Three joints in a spectrophotometer's wavelength drive each fix a flat part square to a steel shaft of 5.98 mm, and one design must serve them all, 9,000 a year. The shaft has a flat 2.4 mm from its axis, which spans at least 5.5 to 9.5 mm above the hub's lower face, and the flat parts have three M3 holes on a 19 mm circle, the nearest two 60 degrees to either side of the flat. In one joint a cam below and a dial above share the same three hole positions, with screws reaching 5 mm in from each end; in another the lower face runs on a bush flange of 12 mm diameter; in the third the hub turns inside a 28.8 mm opening and passes on the 0.5 N·m of a careless hand.

One turned shape covers all three joints. It is aluminium 6061-T6, 26 mm across and 11 mm high, with a reamed 6 mm bore.

The height comes from the joint with screws at both ends: 5 + 5 = 10 mm of screw in one hole leaves 1 mm between the tips. Five millimetres is ten turns of M3 thread, and 0.5 N·m puts only 500 / 9.5 = 53 N on the three screws together.

The diameter leaves 2 mm of metal outside the threads and 1.4 mm of air in the 28.8 mm opening. The threads also lie clear of the 12 mm bush flange, so that face runs on unbroken metal.

An M4 set screw enters midway between two threads, 7.5 mm up, and bears on the shaft's flat. The wall there is 10 mm thick, so an 8 mm screw ends below the surface. Whether it holds 0.5 N·m without marking the flat is to be tested.

The part in CadQuery (millimetres):

```python
"""Hub."""

import cadquery as cq

SHAFT_D = 6
HUB_D = 26
HUB_T = 11
HUB_PCD = 19
SET_Z = 7.5

set_hole = cq.Workplane("YZ", origin=(0, 0, SET_Z)).circle(2).extrude(HUB_D)

result = (
    cq.Workplane("XY")
    .circle(HUB_D / 2)
    .extrude(HUB_T)
    .faces(">Z")
    .workplane()
    .hole(SHAFT_D)
    .faces(">Z")
    .workplane()
    .polarArray(HUB_PCD / 2, 60, 360, 3)
    .hole(3)
    .cut(set_hole)
)
```
